- Forms the base of an air spring: a cylinder and two tanks stand on it, and air must flow freely between them.
- Datum: the cylinder's axis on the plate's top face.
- Cylinder: 58 mm across, four M5 threads in its base on a 21 mm radius, at 45° to the axes. Its 7 mm port lies at (0, −19).
- Tanks: 60 mm across, at (±31, −51), each with an M10×1 neck 9 mm long.
- Below, an M10 stud on the cylinder's axis leads to a ball joint. A nut locks it against the underside.
- Force 1,450 N along that axis; air up to 7.4 bar.
- The 50 mm piston moves at up to 1 m/s.
- Seals: O-rings 10 × 1.5 mm.
- The whole leg swings with the machine, so keep it light and free of loose pipes.
- 300 a year.

Air has to reach two tanks without pipes, so the plate itself is the manifold. At 1 m/s the piston moves 1.96 litres a second. Through a 6.8 mm passage that is 54 m/s, a velocity head of about 0.15 bar with the air at 7.4 bar. Narrower drillings would make the spring stiffer in fast strokes.

One passage runs in from the edge to the cylinder's port. Two more come in from the sides and meet it between the tanks. Their mouths are tapped M8 for plugs.

The plate is 18 mm thick. That lets the tanks' 9 mm necks end about level with the top of the side passages, and gives the central M10 stud a long thread. Each port has a seat 13.5 mm wide and 1.2 mm deep, which squeezes the O-ring by a fifth.

The outline is a rounded triangle, 31 mm round each of the three axes, so it holds little more metal than the units cover. It is milled from 6061-T6, which is sound enough to hold air without sealing.

The part in OpenSCAD (millimetres):

```openscad
// Tank plate. The origin is on the cylinder's axis at the underside; the brief's datum, on the top face, is at z = 18.

$fn = 96;
eps = 0.01;

SIDES = [1, -1];
CLEAR_5 = 5.5;

TANK_PLATE_T = 18;
CYLINDER_SCREWS = [for (k = [0:3]) 21 * [cos(45 + 90 * k), sin(45 + 90 * k)]];
TANKS = [for (s = SIDES) [s * 31, -51]];
TANK_D = 60;
PORT_Y = -19;
PORT_D = 7;
PORT_TAP = 10;
SEAL_SEAT = [13.5, 1.2];  // squeezes a 10 x 1.5 O-ring by a fifth
PASSAGE_D = 6.8;  // wide enough for the piston at 1 m/s
PASSAGE_Z = [6, 7];
PLUG_D = 8;
PLUG_TAP = 12;
TANK_Y = TANKS[0][1];
TANK_PLATE_R = TANK_D / 2 + 1;
CROSS_END = TANKS[0][0] + TANK_PLATE_R;
PORT_DEPTH = TANK_PLATE_T - PASSAGE_Z[0] + 2;

module tank_plate_outline() {
    offset(r = TANK_PLATE_R, $fn = 360)
        polygon([[0, 0], TANKS[1], TANKS[0]]);
}

// Hole down from the top face
module hole(d, depth) {
    translate([0, 0, TANK_PLATE_T - depth])
        cylinder(d = d, h = depth + eps);
}

// Bore along +z from a mouth at the origin
module bore(d, depth) {
    translate([0, 0, -eps])
        cylinder(d = d, h = depth + eps);
}

module cross_passage() {
    translate([0, TANK_Y, PASSAGE_Z[0]]) {
        rotate([0, 90, 0])
            cylinder(d = PASSAGE_D, h = 2 * (CROSS_END + eps), center = true);
        for (s = SIDES)
            translate([s * CROSS_END, 0, 0])
                rotate([0, -s * 90, 0])
                    bore(PLUG_D, PLUG_TAP);
    }
}

module port_passage() {
    translate([0, TANK_Y - TANK_PLATE_R, PASSAGE_Z[1]])
        rotate([-90, 0, 0]) {
            bore(PASSAGE_D, PORT_Y - TANK_Y + TANK_PLATE_R);
            bore(PLUG_D, PLUG_TAP);
        }
}

module tank_plate() {
    difference() {
        linear_extrude(TANK_PLATE_T)
            tank_plate_outline();

        hole(10, TANK_PLATE_T + eps);
        for (p = CYLINDER_SCREWS)
            translate(p)
                hole(CLEAR_5, TANK_PLATE_T + eps);
        for (p = TANKS)
            translate(p) {
                hole(SEAL_SEAT[0], SEAL_SEAT[1]);
                hole(10, PORT_TAP);
                hole(9, PORT_DEPTH);
            }
        translate([0, PORT_Y]) {
            hole(SEAL_SEAT[0], SEAL_SEAT[1]);
            hole(PORT_D, PORT_DEPTH);
        }

        cross_passage();
        port_passage();
    }
}

tank_plate();
```
